Round the hot foot of an oil diffusion pump, this wall keeps hands off the insulation and the mains wiring, and it carries the cord and the earth connection. From its foot as datum, it reaches up to the underside of a 76 mm steel collar at 54 mm, to which it is joined for good; inside are insulation 71 mm across and plates 74 mm across, and on one side a 35 mm wide window box interrupts it and is joined to it. At 7.1 mm up, going round clockwise, seen from above, from the middle of that box, come an M4 earth screw at 55 degrees, a snap-in cord grip needing an 11 mm hole with flats 9.9 apart at 90, and a grommet for an 8 mm hole at 125. The wall runs at about 95 C; 1,000 are made a year.

Earthing and welding to a steel collar ask for weldable metal, so this is 0.8 mm stainless 304. It is laser cut flat with all its holes, about 197 x 54 mm, then rolled to 76 mm outside, flush with the collar for the tacks. The 74.4 mm inside clears the plates by 0.2 mm a side.

The opening is 37.4 mm wide, 1.2 mm clear of the window box on each side, so a rolled edge that is slightly out still goes on. A lug 2.5 mm high on each edge, 14 mm up, bridges that play, touches the box and melts into the tack weld.

The cord hole's flats lie above and below, which leaves 2.1 mm of sheet under it. The earth hole is 4.5 mm, low on the wall beside the cord.

The model, in build123d:

```python
"""Heat shield, standing on z = 0. The window box is at -X; angles count from +X, opposite the box, anticlockwise seen from above."""

from math import asin, degrees
from build123d import *

COLLAR_R = 38
COLLAR_Z = 54
CLEARANCE = {3: 3.4, 4: 4.5}
SHEET = 0.8
COVER_W = 35
SHIELD_PLAY, TACK_W, TACK_Z = 1.2, 2.5, 14  # a lug on each edge of the shield reaches the cover, and melts into the tack
CORD_Z = 7.1
CORD_ANGLE = 90
CORD_HOLE = 11
CORD_FLATS = 9.9
GROMMET_ANGLE = 55
GROMMET_HOLE = 8
EARTH_ANGLE = 125


def radial(angle, r, z):
    """The plane that faces outward at radius r, height z."""
    out = Vector(1, 0, 0).rotate(Axis.Z, angle)
    return Plane(out * r + Vector(0, 0, z), (0, 0, 1), out)


SHIELD_GAP, TACK_GAP = (degrees(asin((COVER_W / 2 + play) / (COLLAR_R - SHEET))) for play in (SHIELD_PLAY, 0))
GRIP, GROMMET, EARTH = (radial(angle, COLLAR_R, CORD_Z) for angle in (CORD_ANGLE, GROMMET_ANGLE, EARTH_ANGLE))


def band(inner, outer, height, start, end):
    """A part of a ring, between two angles."""
    with BuildPart() as part:
        with BuildSketch(Plane.XZ.rotated((0, 0, start))):
            with Locations((inner, 0)):
                Rectangle(outer - inner, height, align=Align.MIN)
        revolve(axis=Axis.Z, revolution_arc=end - start)
    return part.part


def cord_hole():
    with BuildSketch() as hole:
        Circle(CORD_HOLE / 2)
        Rectangle(CORD_FLATS, 2 * CORD_HOLE, mode=Mode.INTERSECT)
    return hole.sketch


with BuildPart() as part:
    add(band(COLLAR_R - SHEET, COLLAR_R, COLLAR_Z, SHIELD_GAP - 180, 180 - SHIELD_GAP))
    with Locations((0, 0, TACK_Z - TACK_W / 2)):
        add(band(COLLAR_R - SHEET, COLLAR_R, TACK_W, TACK_GAP - 180, 180 - TACK_GAP))
    for at, d in ((GROMMET, GROMMET_HOLE), (EARTH, CLEARANCE[4])):
        with Locations(at):
            Hole(d / 2, 5)
    with BuildSketch(GRIP):
        add(cord_hole())
    extrude(amount=-5, mode=Mode.SUBTRACT)

result = part.part
```
